The lower end of a pool cleaner's bumper rod is held to the valve body by this clip. Datum: a point on the line of the body's loops, z down along that line.

- Loops: 3 mm thick, centred at z 13, 24, 35, 46 and 57, with a tunnel of 12.6 × 5.4 mm. The clip is pushed in from above and must click.
- Rod: 7.5 mm diameter. Its mouth lies 75.4 mm from the datum, outward and up, at 71° to the loops' line. A 2.5 mm spring pin crosses it 7 mm inside the mouth.
- Load at the mouth: 5 N and 0.56 N m, from contact with walls.
- For removal the clip can move up only 29.5 mm before it meets a part above.
- Lives in pool water; 50,000 a year.

Removal sets the tongue's length. With 29.5 mm of travel it can't run through all five loops, so it catches behind the third and ends at z 40.5. Pulled up, its tip just clears the first loop.

The tongue is 12 × 5 mm and forked. The outer prong has a barb 1.1 mm high that springs through the tunnel and can be pressed back. The arm is 16 mm wide, so it stops on the first loop.

At the elbow the load is 5 × 0.075 + 0.56 = 0.94 N m. In the tongue's solid root, that makes 940 / 50 = 19 N/mm², which PP bears while it still flexes at the barb.

The arm ends in a 15 mm barrel with a 7.65 mm bore, 16 mm deep for the rod. A narrower hole runs on to 41 mm and keeps the plastic from getting thick. A flattened knob stands on the barrel. The clip is injection moulded.

The model, in FreeCAD:

```python
"""Lower clip, drawn from the brief's datum with z down along the loops.
ROD_START and TUBES are in the whole cleaner's frame, with z up from the floor; t runs up along its tubes, which are parallel to the loops' line."""

import FreeCAD as App
import Part
from FreeCAD import Vector
from math import cos, radians, sin, tan

LEAN = 45
TUBE_ORIGIN_Z = 42
ROD_D = 7.5
ROD_START = (180.5, 37.5, -26)  # y, z and heading at the lower clip's mouth
ROD_GRIP = 16
ROD_PLAY = 0.15  # on the diameter, in the clips
ROD_PIN = (2.5, 12, 9)  # ISO 8752 slotted spring pin: diameter, length, distance from the rod's end
LOWER_SOCKET = (7.5, 12, 50, 41)  # radius, length of the barrel, whole length, and the depth of the bore
KNOB = (5.5, 9)  # radius, distance from the lower clip's mouth
TONGUE_S = 59.5
TONGUE = (12, 5)  # width, thickness
TONGUE_BARB = (1.1, 11, 3.7)  # height, length of its prong, and of a tip short enough to come out under the part above
LOOP_FIRST = 13
LOOP_PITCH = 11
LOOP = (22, 3)  # width, thickness
HEAD_LOOPS = 3
TUBES = App.Placement(Vector(0, 0, TUBE_ORIGIN_Z), App.Rotation(Vector(1, 0, 0), LEAN - 90))


def outline(points):
    """A closed polygon."""
    return Part.Face(Part.makePolygon([*points, points[0]]))


def turned(points):
    """A solid of revolution about z, from (radius, height)."""
    profile = outline([Vector(r, 0, z) for r, z in points])
    return profile.revolve(Vector(0, 0, 0), Vector(0, 0, 1), 360)


def across(points, half, draft):
    """A (y, z) outline extruded to both sides in x, drafted from the middle."""
    middle = [Vector(0, y, z) for y, z in points]
    drafted = inset(points, half * tan(radians(draft)))
    faces = []
    for x in (half, -half):
        outer = [Vector(x, y, z) for y, z in drafted]
        faces.append(outline(outer))
        for i in range(len(points)):
            faces.append(outline([middle[i - 1], middle[i], outer[i], outer[i - 1]]))
    return Part.makeSolid(Part.makeShell(faces))


def inset(points, by):
    """A polygon with each side moved inward."""
    turn = 1 if sum(a[0] * b[1] - a[1] * b[0] for a, b in zip(points, [*points[1:], points[0]])) > 0 else -1
    corners = []
    for before, here, after in zip([points[-1], *points], points, [*points[1:], points[0]]):
        u = Vector(here[0] - before[0], here[1] - before[1], 0).normalize()
        v = Vector(after[0] - here[0], after[1] - here[1], 0).normalize()
        shift = Vector(-u.y - v.y, u.x + v.x, 0) * (turn * by / (1 + u.dot(v)))
        corners.append((here[0] + shift.x, here[1] + shift.y))
    return corners


def clip_layout(y, z, heading):
    """For the rod's end there: the length of the clip's arm, and the arm's angle to the tubes."""
    mouth = TUBES.inverse().multVec(Vector(0, y, z))
    slant = radians(heading - LEAN)
    return abs((mouth.y - TONGUE_S) / sin(slant)), abs(heading - LEAN)


def clip_axis(arm, angle):
    """The placement at a clip's mouth, z pointing out along the rod."""
    way = Vector(0, sin(radians(angle)), -cos(radians(angle)))
    return App.Placement(way * arm, App.Rotation(Vector(1, 0, 0), 180 + angle))


def clip_bore(hollow):
    bore = (ROD_D + ROD_PLAY) / 2
    return turned([(0, -hollow), (1.2, -hollow), (2.6, -ROD_GRIP), (bore, -ROD_GRIP), (bore + 0.14, -0.5), (bore + 0.6, 0), (0, 0)])


arm, angle = clip_layout(*ROD_START)
socket_r, barrel, length, hollow = LOWER_SOCKET
half, shoulder = TONGUE[1] / 2, LOOP_FIRST - LOOP[1] / 2 + 0.03
catch = LOOP_FIRST + (HEAD_LOOPS - 1) * LOOP_PITCH + LOOP[1] / 2 + 0.25
barb, prong, tip = TONGUE_BARB
way = Vector(sin(radians(angle)), -cos(radians(angle)), 0)
side = Vector(cos(radians(angle)), sin(radians(angle)), 0)
end, mitre = way * (arm - ROD_GRIP), half * tan(radians(angle / 2))
low, high = end - side * half, end + side * half

# Forked tongue with a barb on its outer prong
tongue = across([(-half, shoulder - 1), (half, shoulder - 1), (half, catch), (half + barb, catch), (half + barb, catch + 0.6), (half - 0.3, catch + tip), (0.6, catch + tip),
                 (0.6, catch - prong), (-0.6, catch - prong), (-0.6, catch + tip), (0.3 - half, catch + tip), (-half, catch + tip - 2)], TONGUE[0] / 2, 0.6)
# Elbow and arm, wider than the tongue so that they stop on the first loop
elbow = across([(-half, shoulder), (-half, -mitre), (low.x, low.y), (high.x, high.y), (half, mitre), (half, shoulder)], TONGUE[0] / 2 + 2, 0.6)
clip = tongue.fuse(elbow).removeSplitter()

axis = clip_axis(arm, angle).toMatrix()
socket = turned([(0, -length), (1.5, -length), (socket_r, -barrel), (socket_r, -1.6), (socket_r - 1.6, 0), (0, 0)])
clip = clip.fuse(socket.transformed(axis)).removeSplitter()

knob = Part.makeSphere(KNOB[0], Vector(0, socket_r + 2 - KNOB[0], -KNOB[1]))
clip = clip.fuse(knob.transformed(axis)).removeSplitter()
knob_flat = Part.makeBox(8, 2, 8, Vector(-4, socket_r + 1.6, -KNOB[1] - 4))
clip = clip.cut(knob_flat.transformed(axis))

clip = clip.cut(clip_bore(hollow).transformed(axis))
pin_hole = Part.makeCylinder(ROD_PIN[0] / 2, 4 * socket_r, Vector(-2 * socket_r, 0, ROD_PIN[2] - ROD_GRIP), Vector(1, 0, 0))
clip = clip.cut(pin_hole.transformed(axis))

result = clip
Part.show(result)
```
